A robot's wrist bends between a fixed body and a fork. A small drive shaft crosses each of them, and this part holds that shaft's two bearings. The one on the body is also the trunnion on which one side of the fork turns. One design must serve both places.

From the bolting face, positive outward:

- Seat in body or fork: bore 46, at least 11 deep and open behind, with four M6 threads on a 60 circle. In the fork the part lies in a 75.5 bore.
- Shaft bearings: two of 17 x 40 x 12, at −15 to −3 and 8 to 20, each fitted from its own end.
- Fork bearing, on the outside: 75 x 95 x 10, at 10 to 20.
- Fork seal: 75 x 90 x 6, at 3 to 9, pushed over the part from the bolting side.
- Radial load from the fork: up to 5 kN, while it swings through 260 degrees.
- Two per wrist, 3,000 a year.

Three bearings and a seal have to run on one axis, so the carrier is turned from C45 with every seat on the same piece.

A 45.96 spigot, 15 mm long, centres it. With 0.04 mm of play it bears nothing until the joint slips, so the four M6 screws take the 5 kN across by friction: in class 12.9 they clamp with about 4 × 16 kN = 64 kN, which holds 7.7 kN at a friction of 0.12. They also hold the part down against 5 kN × 15 mm = 75 N m.

Inside, a 40 mm seat opens from each end, with a land of 35 bore and 11 mm long between them; each bearing is pushed in until it meets the land. Outside, one 75.01 diameter carries both the fork's bearing and its seal. Its edge at the bolting face is a cone, 3 mm long and 1.5 deep, that lifts the seal's lip on without cutting it.

The screws sit in 11 mm counterbores 11 mm deep, so no head stands out beside the bearings. They leave 4.5 mm of wall to the inner seat and 2 mm to the outside.

The model, in CadQuery:

```python
"""Bearing carrier. Z points outward from the middle of the wrist; the bolting face lies at z = 48."""

import cadquery as cq

PILOT_PLAY, SEAT_FIT = 0.04, 0.01
CLEARANCE = {6: 6.6}
COUNTERBORE = {6: 11}
BARREL_Y = (-65, 48)
GEAR_FLOOR = 68
TRUNNION_D = 75
TRUNNION_SPIGOT = 46
TRUNNION_SCREW_SEAT = BARREL_Y[1] + 9
CROSS_BEARINGS = (33, GEAR_FLOOR - 12)

spigot_r = (TRUNNION_SPIGOT - PILOT_PLAY) / 2
seat_r = (TRUNNION_D + SEAT_FIT) / 2
c = 0.5

# The outside's lower end leads a seal's lip up a polished cone of 1 in 2.
outside = [
    (spigot_r - c, CROSS_BEARINGS[0]),
    (spigot_r, CROSS_BEARINGS[0] + c),
    (spigot_r, BARREL_Y[1]),
    (seat_r - 1.5, BARREL_Y[1]),
    (seat_r, BARREL_Y[1] + 3),
    (seat_r, GEAR_FLOOR - c),
    (seat_r - c, GEAR_FLOOR),
]
bore = [
    (20 + c, CROSS_BEARINGS[0]),
    (20, CROSS_BEARINGS[0] + c),
    (20, CROSS_BEARINGS[0] + 12),
    (17.5, CROSS_BEARINGS[0] + 12),
    (17.5, CROSS_BEARINGS[1]),
    (20, CROSS_BEARINGS[1]),
    (20, GEAR_FLOOR - c),
    (20 + c, GEAR_FLOOR),
]

carrier = (
    cq.Workplane("XZ")
    .polyline(outside + bore[::-1])
    .close()
    .revolve(360, (0, 0), (0, 1))
)

# Clearance holes below the screws' seats, and room for the heads above them.
carrier = (
    carrier.faces(">Z")
    .workplane(origin=(0, 0, GEAR_FLOOR))
    .polarArray(30, 45, 360, 4)
    .cboreHole(CLEARANCE[6], COUNTERBORE[6], GEAR_FLOOR - TRUNNION_SCREW_SEAT)
)

result = carrier
```
